- Separates oil from sea in a thruster's nose, follows the oil's volume and shows its level to the crew.
- Datum: the outer face of the nose's tip; inward is positive.
- Bore: 33 mm, anodised aluminium. A ledge stops the piece at 11 mm, and a flat disc on the oil side stops it at 25 mm.
- It must sweep at least 7.5 cm³.
- The tip has a 6.2 mm hole, through which the level must be readable at every position.
- A conical spring, 30 mm across where it bears, presses on the sea side with 45 to 95 N.
- During filling under vacuum the piece must be held from outside with its sea face at 14 mm.
- Seal: O-ring 29 x 2, nitrile.
- 48 pieces a year.

A 33 mm bore has 855 mm², so 7.5 cm³ asks for 8.8 mm of travel. The stops are 14 mm apart, and a piston 5 mm thick leaves 9 mm. Acetal suits it: it slides on anodised aluminium, does not corrode, and in white the pin is easy to see. Piston and pin are turned in one piece, so there is no joint to leak.

The piston is 32.8 mm across. Its groove floor of 29.6 mm squeezes the 2 mm cord by 15%, enough to seal without much drag. The groove is 2.4 mm wide and leaves 1.3 mm of lip on each side.

The pin is 6 mm across and 25 mm long. It stands out 14 mm with the piston at the ledge and still 5 mm when the reserve is gone. A 2 mm cross hole lies just outside the tip at the filling position, and a wire through it holds the piston against the vacuum.

CAD program (FreeCAD, mm):

```python
"""Compensator. The piston as filled, under vacuum. Its pin shows the oil level; a ledge in the nose ends its way outward, and the flat disc on the oil side its way inward.
The outer face of the nose's tip lies on z = -206; inward is +z."""

import FreeCAD as App
import Part
from FreeCAD import Vector

NOSE_TIP = -206
PIN_D = 6
PIN_TIP = -217
NOSE_STEP = -181
COMPENSATOR_D = 33
RESERVE_STROKE = 6
PISTON_T = 5
PISTON_PLAY = 0.1
PISTON_EDGE = 0.4
PISTON_GROOVE_D = 29.6
PISTON_GROOVE_W = 2.4


def half_section(points):
    """The half section of a round piece, from (diameter, z) points."""
    return Part.Face(Part.makePolygon([Vector(d / 2, 0, z) for d, z in points + points[:1]]))


PISTON_Z = NOSE_STEP - RESERVE_STROKE - PISTON_T
PIN_HOLE = Part.makeCylinder(1, PIN_D + 2, Vector(0, PIN_D / 2 + 1, NOSE_TIP - 1), Vector(0, -1, 0))  # a wire through it holds the piston while the pod is filled

d, groove = COMPENSATOR_D - 2 * PISTON_PLAY, PISTON_Z + (PISTON_T - PISTON_GROOVE_W) / 2
part = half_section([(0, PIN_TIP), (PIN_D, PIN_TIP), (PIN_D, PISTON_Z), (d - 2 * PISTON_EDGE, PISTON_Z), (d, PISTON_Z + PISTON_EDGE), (d, groove), (PISTON_GROOVE_D, groove),
                     (PISTON_GROOVE_D, groove + PISTON_GROOVE_W), (d, groove + PISTON_GROOVE_W), (d, PISTON_Z + PISTON_T), (0, PISTON_Z + PISTON_T)])
part = part.revolve(Vector(0, 0, 0), Vector(0, 0, 1), 360)

result = part.cut(PIN_HOLE)
Part.show(result)
```
